A lift motor has to stand on a round boom. Two clamps already grip the boom, and I need the piece between their flat tops and the motor.

Datum is the motor's axis, Y along the boom. The clamps are 76 wide and 12 thick, at Y ±64. Their M5 screws come up from below at X ±31.5 and reach 5 mm above the clamps' tops. The motor's base is 100 across, with four M6 threads on a 70 mm circle, screwed from below. Three 6.5 mm power leads and a 3 mm sensor lead come up from the boom at Y 31, through a grommet for a 25 mm hole.

The motor pulls up with 733 N and twists with 42 N m, 50 at peak. Rain reaches everything. Four lift motors an aircraft, 24 aircraft a year.

The motor pulls upward between two supports 128 mm apart, so this is a short bridge in bending. A flat plate does it, laser-cut from 6061-T6 and anodised against rain.

It measures 114 x 146: wider than the 100 mm motor base, and 3 mm past the clamps at each end. At 6 mm it gives the M5 clamp screws enough thread, so they need no nuts under the motor.

Half the thrust acts 39 mm from each clamp row: 366 x 39.25 = 14,400 N mm. The weakest section passes through the lead hole and two motor screws, where about 55 mm of width is left. Its 55 x 6² / 6 = 330 mm³ sees 44 MPa, far below the alloy's yield of some 240 MPa.

The motor's holes are 6.6 mm, and the leads' 25 mm. Two slots of 12 x 90 and a 24 mm hole in the middle take out mass. The slots leave 8 mm at the edges.

The model, in build123d:

```python
"""Motor plate."""

import math
from build123d import *

CLAMP_Y = 64
CLAMP_SCREW_X = 31.5
MOTOR_PLATE = (114, 146, 6)
MOTOR_PCD = 70
LEAD_Y = 31
LEAD_HOLE = 25


def plate(outline, thick):
    """A flat piece, evenly about its own XY plane."""
    with BuildPart() as part:
        extrude(outline, thick / 2, dir=(0, 0, 1), both=True)
    return part.part


def polygon(points):
    return Face(Wire.make_polygon([(p[0], p[1], 0) for p in map(tuple, points)]))


def window(x0, x1, y0, y1, radius=0):
    face = polygon(((x0, y0), (x1, y0), (x1, y1), (x0, y1)))
    return face.fillet_2d(radius, face.vertices()) if radius else face


def slot(x, y, wide, high, radius=0):
    return window(x - wide / 2, x + wide / 2, y - high / 2, y + high / 2, radius)


def corners(wide, high):
    return [(i * wide / 2, k * high / 2) for i in (-1, 1) for k in (-1, 1)]


def circle_of_four(d):
    return corners(d / math.sqrt(2), d / math.sqrt(2))


def disc(x, y, d):
    return Face(Wire.make_circle(d / 2, Plane((x, y, 0))))


def pierced(outline, *openings, lugs=()):
    with BuildSketch() as sketch:
        add([outline, *lugs])
        for opening in openings:
            add(opening, mode=Mode.SUBTRACT)
    return sketch.sketch.faces().sort_by(SortBy.AREA)[-1]


CLAMP_SCREWS = corners(2 * CLAMP_SCREW_X, 2 * CLAMP_Y)

holes = [disc(*at, 5) for at in CLAMP_SCREWS] + [disc(*at, 6.6) for at in circle_of_four(MOTOR_PCD)]
vents = [slot(k * 43, 0, 12, 90, 5.5) for k in (-1, 1)] + [disc(0, 0, 24)]

result = plate(pierced(slot(0, 0, *MOTOR_PLATE[:2], 4), disc(0, LEAD_Y, LEAD_HOLE), *holes, *vents), MOTOR_PLATE[2])
```
